This folding table holds up the end of a board before or behind a thickness planer. Measure from its hinge axis, outward and upward.

1. Two 6 mm shoulder screws form the hinge. They sit in ears 359.3 mm apart, with a 1.6 mm washer inside each.
2. The planer's bed ends 12 mm inward of the axis, 9 mm above it. The lowered table is level with the bed, and no board may catch at the joint.
3. Two adjustable stop screws with 10 mm heads, 178 mm either side of the middle, stand 17 mm outward. Their tops are 6 mm below the axis.
4. It folds upright by hand and may reach 350 mm outward.
5. A board presses with 100 N, 15 mm inside the outer edge, and slides along the top.
6. Damp workshops, wood dust. 8,000 a year.

With stops only 17 mm from the hinge, 100 N at 273 mm becomes 1,606 N on the two stops together. The table therefore needs depth at its sides. It is a shallow tray drawn from 2 mm DC01 sheet, 356 mm wide, with flanges that make it 15 mm deep. The flanges stand straight on the stop screws. The bending moment there is 100 x 256 = 25.6 N m, about 95 MPa if the top sheet works with the flanges; a load test must confirm that.

The top reaches 288 mm outward. Nine grooves, 20 mm wide and 1.5 mm deep, run along the feed, stiffen the sheet and reduce rubbing. The inner 9 mm dips by 1.2 mm, so a board crossing from either side meets no raised edge. The inner edge stops 2 mm short of the bed and swings down past it on folding.

One press stroke forms the tray and grooves, which suits 8,000 a year. Chrome plating resists rust and lets boards slide.

The model, in FreeCAD:

```python
"""Table. y runs outward from the planer's middle and z upward from the table's face, so the hinge axis lies at y = 147, z = -9."""

import math

import FreeCAD as App
import Part
from FreeCAD import Vector

SIDES = (1, -1)
BED = 84
TABLE_X, TABLE_IN, TABLE_OUT, TABLE_H, TABLE_R, TABLE_T = 178, 137, 435, 15, 14, 2
GROOVES, GROOVE_PITCH, GROOVE_W, GROOVE_Y, EMBOSS = 9, 34, 20, (152, 410), 1.5
TABLE_HOLES = (205, 285, 365)
TABLE_END_HOLE = 160
LEAD_IN, LEAD_IN_L = 1.2, 9  # the table's inner edge dips under the bed
HINGE_Y = 147
HINGE_Z = 75


def slope(angle):
    return math.tan(math.radians(angle))


def prism(points, along):
    return Part.Face(Part.makePolygon(points + points[:1])).extrude(along)


def emboss(x, y, r, depth, inset, lean=30):
    """The room of a pressed recess in the face at z = 0, as it is a sheet's inset further in; its sides lean so many degrees."""
    grow = inset * slope(lean / 2)
    top_r = r + grow
    floor_r = top_r - depth / slope(lean)
    # the corners' axes
    cx = x / 2 - r
    cy = (y[1] - y[0]) / 2 - r

    along_x = prism(
        [
            Vector(-cx, -cy - floor_r, 0),
            Vector(-cx, cy + floor_r, 0),
            Vector(-cx, cy + top_r, depth),
            Vector(-cx, -cy - top_r, depth),
        ],
        Vector(2 * cx, 0, 0),
    )
    along_y = prism(
        [
            Vector(-cx - floor_r, -cy, 0),
            Vector(cx + floor_r, -cy, 0),
            Vector(cx + top_r, -cy, depth),
            Vector(-cx - top_r, -cy, depth),
        ],
        Vector(0, 2 * cy, 0),
    )
    corner = Part.makeCone(floor_r, top_r, depth, Vector(0, 0, 0), Vector(0, 0, 1), 90)
    corners = [
        corner.rotated(Vector(0, 0, 0), Vector(0, 0, 1), 90 * k).translated(Vector(sx * cx, sy * cy, 0))
        for k, (sx, sy) in enumerate([(1, 1), (-1, 1), (-1, -1), (1, -1)])
    ]
    room = along_x.multiFuse([along_y] + corners).removeSplitter()
    return room.translated(Vector(0, (y[0] + y[1]) / 2, -inset - depth))


def table_body(inset, low=-TABLE_H):
    """The rear table, with its face at z = 0; it runs on past its open end."""
    y = (TABLE_IN - 40 + inset, TABLE_OUT - inset)
    half_x = TABLE_X - inset
    body = Part.makeBox(2 * half_x, y[1] - y[0], -inset - low, Vector(-half_x, y[0], low))
    body = body.makeFillet(TABLE_R - inset, [e for e in body.Edges if e.BoundBox.ZLength > 1])
    top = max(body.Faces, key=lambda f: f.CenterOfMass.z)
    body = body.makeFillet(3.7 - inset, top.Edges)

    groove = emboss(GROOVE_W, GROOVE_Y, GROOVE_W / 2 - 1, EMBOSS, inset)
    for k in range(GROOVES):
        body = body.cut(groove.translated(Vector((k - (GROOVES - 1) / 2) * GROOVE_PITCH, 0, 0)))
    lead_in = emboss(2 * TABLE_X - 10, (TABLE_IN - LEAD_IN_L, TABLE_IN + LEAD_IN_L), 8, LEAD_IN, inset, lean=10)
    return body.cut(lead_in)


table = table_body(0).cut(table_body(TABLE_T))

# the open end
table = table.cut(
    Part.makeBox(
        2 * TABLE_X + 20,
        60,
        2 * TABLE_H + 20,
        Vector(-TABLE_X - 10, TABLE_IN - 60, -TABLE_H - 10),
    )
)

# holes through both sides, and through the outer end
holes = [
    Part.makeCylinder(d / 2, 2 * (TABLE_X + 1), Vector(-TABLE_X - 1, y, HINGE_Z - BED), Vector(1, 0, 0))
    for y, d in [(HINGE_Y, 6.2)] + [(y, 5) for y in TABLE_HOLES]
]
holes += [
    Part.makeCylinder(
        4 / 2,
        TABLE_T + 1.5,
        Vector(s * TABLE_END_HOLE, TABLE_OUT + 0.5, HINGE_Z - BED),
        Vector(0, -1, 0),
    )
    for s in SIDES
]
for hole in holes:
    table = table.cut(hole)

result = table
Part.show(result)
```
